The stem carries a handle's quarter turn down to the ball of a 14 bar water valve. Heights count from the ball's centre. The ball is 17 mm across, with a slot 3.5 mm wide and its floor at 6.1 mm. The body has a 9.5 mm bore up to 21.8 mm; below 10.4 mm it widens to 12 mm. Two bought O-rings, 7 × 1.5 mm, seal in that bore. The handle rests at 22.3 mm; its hole is 5.1 mm deep and, at its narrow upper end, 8.1 mm round and 5.3 mm across flats. An M5 nut 6.2 mm high clamps it. The stem enters through the body's 19 mm wide ball chamber and must stay in under pressure with handle and nut removed. A stuck ball can put 3 N m through it. Brass that the water touches must be lead-free. Yearly need: 200,000.

Pressure pushes the stem outward with 1.4 × π × 4.75² = 99 N, so the body itself has to hold it. A collar of 11.5 mm, too wide for the bore, bears under the step at 10.4 mm.

The shaft is 9.45 mm. Its two grooves have 7.04 mm floors, which squeeze the O-rings by 18%. Above the bore it slims to an 8 mm shank and an M5 tip, which helps it swing upright in the chamber.

At the foot is a tang 3.4 mm thick, ending 0.2 mm above the slot's floor. It is the weakest section: 3000 / (0.26 × 8.8 × 3.4²) = 113 MPa of shear, to be proved by test. The flats end at 26.5 mm, 0.9 mm below the nut, so the nut clamps the handle and not the stem's own step.

Lead-free brass C46500 bar is turned and threaded in one chucking. It cuts less freely than C360, but that holds about 3% lead. The tang is milled first and then locates the stem for the flats.

The part in CadQuery (millimetres):

```python
"""Stem."""

import cadquery as cq

EDGE = 0.3
BALL_D = 17
SLOT_W, SLOT_Z = 3.5, 6.1  # width of the ball's slot and height of its floor
NECK_TOP = 21.8
STEM_BORE = 9.5
SHOULDER_Z = 10.4
STEM_D, END_PLAY = STEM_BORE - 0.05, 0.2
TANG_W, TANG_Z = SLOT_W - 0.1, SLOT_Z + END_PLAY
COLLAR_D, COLLAR_Z = 11.5, BALL_D / 2 + END_PLAY
RING_CORD = 1.5
RING_SQUEEZE = 0.18
GROOVE_W = 2
GROOVES = (13.4, 16.8)
GROOVE_D = STEM_BORE - 2 * RING_CORD * (1 - RING_SQUEEZE)
SHANK_D, FLATS, FLATS_Z, FLATS_TOP, STEM_EDGE = 8, 5.2, NECK_TOP + 0.5, 26.5, 0.2
TIP_D = 5
TIP_Z = 32.9
TIP_EDGE = 0.5
TIP_RELIEF_D = 3.9
TIP_RELIEF_W = 1.3


def stem_outline():
    """From the threaded tip down to the collar's rim."""
    r, shank, tip = STEM_D / 2, SHANK_D / 2, TIP_D / 2
    return [(tip - TIP_EDGE, TIP_Z), (tip, TIP_Z - TIP_EDGE), (tip, FLATS_TOP), (shank - EDGE, FLATS_TOP), (shank, FLATS_TOP - EDGE), (shank, FLATS_Z),
            (r - STEM_EDGE, FLATS_Z), (r, FLATS_Z - STEM_EDGE), (r, SHOULDER_Z), (COLLAR_D / 2, SHOULDER_Z), (COLLAR_D / 2, COLLAR_Z)]


r = STEM_D / 2
stem = (
    cq.Workplane("XZ")
    .polyline([(0, TIP_Z), *stem_outline(), (r, COLLAR_Z), (r, TANG_Z + STEM_EDGE), (r - STEM_EDGE, TANG_Z), (0, TANG_Z)])
    .close()
    .revolve(360, (0, 0, 0), (0, 1, 0))
)

grooves = [(GROOVE_D, z - GROOVE_W / 2, GROOVE_W) for z in GROOVES]
for floor, low, width in (*grooves, (TIP_RELIEF_D, FLATS_TOP, TIP_RELIEF_W)):
    ring = cq.Workplane("XY", origin=(0, 0, low)).circle(STEM_D).circle(floor / 2).extrude(width)
    stem = stem.cut(ring)

for across, low, high in ((TANG_W, TANG_Z, COLLAR_Z), (FLATS, FLATS_Z, FLATS_TOP)):
    sides = (
        cq.Workplane("XY", origin=(0, 0, low))
        .rarray(across + STEM_D, 1, 2, 1)
        .rect(STEM_D, STEM_D)
        .extrude(high - low)
    )
    stem = stem.cut(sides)

result = stem
```
